Please close the middle of an air gripper's top face, so that parts and fingertips stay out of the mechanism. The recess for it is 21.4 mm across and 1.5 mm deep, and nothing may stand above the face.

Measured from the gripper's axis: three steel jaws, 5.97 mm wide, pass up through the cover at 90°, 210° and 330°. Their inner ends stand at 6 mm radius when closed, and they move 2 mm outward. The housing has M2 tapped holes at 7.5 mm radius, at 30°, 150° and 270°; the screws are ISO 7046 M2, with countersunk heads 3.5 to 3.8 mm across.

The mechanism below never touches the cover, so it carries only handling knocks. The air can be damp. We build 2,000 grippers a year.

With no working load and some damp, a flat plate of stainless 304 is enough. It is laser-cut from 1.5 mm sheet, which fills the recess and needs no tool of its own. The outer edge is chamfered and the screw seats are countersunk afterwards.

The disc is 21 mm across, 0.2 mm clear of the recess all round. Three notches, 6.6 mm wide, start at 5.6 mm radius: 0.3 mm clear of each jaw's sides and 0.4 mm clear of its closed inner end. They are open to the rim, so the jaws can travel outward.

The screw holes are 2.2 mm, sunk to 4.6 mm at 90°. That takes 1.2 mm of the thickness and leaves 0.3 mm of straight hole below. The largest heads need the width: their cone runs out to 4.4 mm at the top, so in a 4.2 mm countersink they would stand 0.1 mm above the face. At 4.6 mm the largest head sits 0.1 mm under the surface. About 1.5 mm of metal remains between each countersink and the nearest notch.

CAD program (FreeCAD, mm):

```python
"""Cover."""

import FreeCAD as App
import Part
from FreeCAD import Vector

JAW_ANGLES = (90, 210, 330)
EDGE = 0.2
MOUNT_ANGLES = tuple(a - 60 for a in JAW_ANGLES)
COVER_D = 21
COVER_T = 1.5
NOTCH_W, NOTCH_R, NOTCH_CORNER = 6.6, 5.6, 0.3
SCREW_R = 7.5
SCREW_HOLE, SCREW_SINK = 2.2, 4.6  # the largest head's cone runs out to 4.4
ORIGIN, Z = Vector(0, 0, 0), Vector(0, 0, 1)

cover = Part.makeCylinder(COVER_D / 2, COVER_T)
rim = [e for e in cover.Edges if abs(e.BoundBox.ZMin - COVER_T) < 1e-3]
cover = cover.makeChamfer(EDGE, rim)
cover = cover.rotated(ORIGIN, Z, JAW_ANGLES[0])  # the seam falls in a notch

notch = Part.makeBox(COVER_D / 2, NOTCH_W, COVER_T, Vector(NOTCH_R, -NOTCH_W / 2, 0))
corners = [e for e in notch.Edges if e.BoundBox.ZLength > COVER_T / 2]
notch = notch.makeFillet(NOTCH_CORNER, corners)
cover = cover.cut([notch.rotated(ORIGIN, Z, a) for a in JAW_ANGLES])

sink_depth = (SCREW_SINK - SCREW_HOLE) / 2  # 90 degree countersink
hole = Part.makeCylinder(SCREW_HOLE / 2, COVER_T - sink_depth, Vector(SCREW_R, 0, 0))
sink = Part.makeCone(SCREW_HOLE / 2, SCREW_SINK / 2, sink_depth, Vector(SCREW_R, 0, COVER_T - sink_depth))
screw = hole.fuse(sink)
cover = cover.cut([screw.rotated(ORIGIN, Z, a) for a in MOUNT_ANGLES])

result = cover.removeSplitter()
Part.show(result)
```
